A robot's drive wheel turns on a fixed steel axle, and this part holds the axle in the end of a cast aluminium arm. Yearly need: 4,000.

The arm ends in a block 32 mm wide along the axle and 64 mm long, with a flat underside. A notch 20.1 mm wide crosses it, open downward, with solid metal for threads on both sides. The axle is 20 mm thick with two flats 17 mm apart, each about 10.5 mm wide. Its upper flat bears on the notch's roof; its lower flat stands 0.2 mm below the block's underside.

The wheel's load acts 54 mm from the block's middle, and so levers the axle's inner end down with up to 1,800 N. The motor twists the axle with 21 N m at its peak. Nothing may work loose. There are 30 mm of free height below the block, and the wheel must come off for repair from below.

To stop the axle rocking on its flats, the clamp must press with 21,000 / 10.5 = 2,000 N. The wheel's leverage adds 1,800 N, so the joint has to hold about 3,800 N.

A flat plate does this, because the axle stands 0.2 mm proud: the plate closes on the axle before it can meet the block. It copies the block's 32 x 64 mm outline, with 4 mm corners. Four 9 mm holes for M8 screws sit at 17 x 42 mm, in the solid metal either side of the notch.

Thickness follows from bending between the screws. I limit the preload to 5,000 N a screw, 20,000 N in all. Over the 15.7 mm from screws to flat, a 12.7 mm plate then sees 10,000 x 15.7 / 860 = 183 MPa, about half of what S355 bears.

It is laser-cut with no die of its own, drilled in a jig, tumbled and zinc plated. It is symmetrical, so it fits any way round.

The model, in CadQuery:

```python
"""Axle clamp."""

import cadquery as cq

CLEAR = {3: 3.4, 4: 4.5, 5: 5.5, 6: 6.6, 8: 9}
HEAVY = 12.7
BLOCK_W = 32
BLOCK_L = 64
CLAMP_HOLES = (17, 42)

result = (
    cq.Workplane("XY")
    .rect(BLOCK_W, BLOCK_L)
    .extrude(HEAVY)
    .edges("|Z")
    .fillet(4)
    .faces(">Z")
    .workplane(origin=(0, 0, HEAVY))
    .rarray(*CLAMP_HOLES, 2, 2)
    .hole(CLEAR[8])
)
```
